If a lift cylinder overruns its own end stop, something must keep the carriage's rollers from leaving the top of the mast channels. One piece is needed in each of two channels, 80 a year.

- The channel is 78.7 mm wide between its flanges and 42 mm deep from the web.
- The web has two M10 threads, 16 mm deep, on a level line, 5 mm behind and 21 mm ahead of the roller's axis.
- At full lift the top of the 77.7 mm roller is 17.1 mm below that line. The roller lies 3.3 to 26.3 mm from the web.
- The worst upward push is 12.6 kN, if one side takes it all.
- The piece must come off, so that the carriage can be lowered in from above.

A plain block across the roller's path is enough. I laser-cut it from 20 mm S235 plate, 50 × 28 mm, with two 11 mm holes 26 mm apart; two screws also stop it turning.

Half the height is 14 mm, so the roller clears it by 3.1 mm at full lift and normal running never touches it. The 20 mm thickness covers 16.7 mm of the roller's 23 mm width.

The roller touches 5 mm ahead of the rear M10 screw, which so carries 12.6 × 21 / 26 = 10.2 kN in shear. The push acts about 11.7 mm off the web, which adds about 8.5 kN of tension there over the 14 mm half height. M10 × 35 screws carry both, and reach 15 mm into the 16 mm web. The ends keep 6.5 mm of metal outside the holes.

The model, in OpenSCAD:

```openscad
// Top stop.

$fn = 96;

CLEARANCE_10 = 11;
STOP_PITCH = 26;
STOP_L = 50;
STOP_H = 28;
STOP_T = 20;
CORNER_R = 2;

module rounded_rectangle(l, h, r) {
    offset(r = r)
        square([l - 2 * r, h - 2 * r], center = true);
}

module holes(d, places) {
    for (p = places)
        translate(p)
            circle(d = d);
}

linear_extrude(height = STOP_T)
    difference() {
        rounded_rectangle(STOP_L, STOP_H, CORNER_R);
        holes(CLEARANCE_10, [[-STOP_PITCH / 2, 0], [STOP_PITCH / 2, 0]]);
    }
```
